We need the top plate of a microscope focus mount, the one that customers bolt their XY stages to. Datum: the optical axis, on the upper face of the arm that carries the plate. "Front" is toward the mount.

- The arm is 144 wide, with a step 3.5 wide and 1.6 deep along each side edge. It has an 89 x 80 light opening on the axis.
- Six M4 screws stand 7 mm up out of it, 63.5 either side, at 58, 32 and 6 in front.
- XY stages use M4 holes on rectangles 113 x 120, 134 x 90 and 70 x 110, centred 3, 3 and 6 in front.
- Light opening: at least 80 x 70.
- Load: 14 kg, spread over the stage's four screws.
- Room: 80 mm in front and 80 behind.

The top must be flat. 120 a year.

Flatness matters most here, because the stage bolts straight on. I mill the plate from stress-relieved 6061-T6 and skim both faces, so that it doesn't bow when the window is cut.

The plate is 8 mm thick over the arm. The six screws rise 7 mm, so they use almost the whole thickness and still end 1 mm below the top. All 18 holes are M4 threads right through: six for the arm and twelve for the three stage patterns.

The window is 89 x 80 mm with 10 mm corners, equal to the arm's, so the plate takes away no light.

A lip 1.5 mm deep runs down each side into the arm's steps. It has 0.7 mm of side clearance and 0.1 mm below, so it guides the plate roughly into place while the flat face carries the load. The outline is 144 x 143 mm with 5 mm chamfered corners.

The part in CadQuery (millimetres):

```python
"""Stage plate."""

import cadquery as cq

SIDES = (-1, 1)
SHELF_W = 137
PLATE_W, PLATE_FRONT, PLATE_REAR, PLATE_CORNER = 144, -73, 70, 5
WINDOW_W, WINDOW_D, WINDOW_R = 89, 80, 10
STAGE_T = 8
LIP_H = 1.5
LIP_GAP = 0.7
PLATE_HOLE_X, PLATE_HOLE_YS = 63.5, (-58, -32, -6)
STAGE_PATTERNS = [(56.5, (-63, 57)), (67, (-48, 42)), (35, (-61, 49))]  # M4, for XY stages
LIP_X = SHELF_W / 2 + LIP_GAP

PLATE_HOLES = [(s * PLATE_HOLE_X, y) for s in SIDES for y in PLATE_HOLE_YS]
STAGE_HOLES = [(s * x, y) for x, ys in STAGE_PATTERNS for y in ys for s in SIDES]

PLATE_D = PLATE_REAR - PLATE_FRONT

plate = (
    cq.Workplane("XY", origin=(0, PLATE_FRONT, -LIP_H))
    .box(PLATE_W, PLATE_D, LIP_H + STAGE_T, centered=(True, False, False))
    .edges("|Z")
    .chamfer(PLATE_CORNER)
)

recess = cq.Workplane("XY", origin=(0, PLATE_FRONT, -LIP_H)).box(
    2 * LIP_X, PLATE_D, LIP_H, centered=(True, False, False)
)

window = (
    cq.Workplane("XY")
    .box(WINDOW_W, WINDOW_D, STAGE_T, centered=(True, True, False))
    .edges("|Z")
    .fillet(WINDOW_R)
)

result = (
    plate.cut(recess)
    .cut(window)
    .copyWorkplane(cq.Workplane("XY", origin=(0, 0, STAGE_T)))
    .pushPoints(PLATE_HOLES + STAGE_HOLES)
    .hole(4, STAGE_T)
)
```
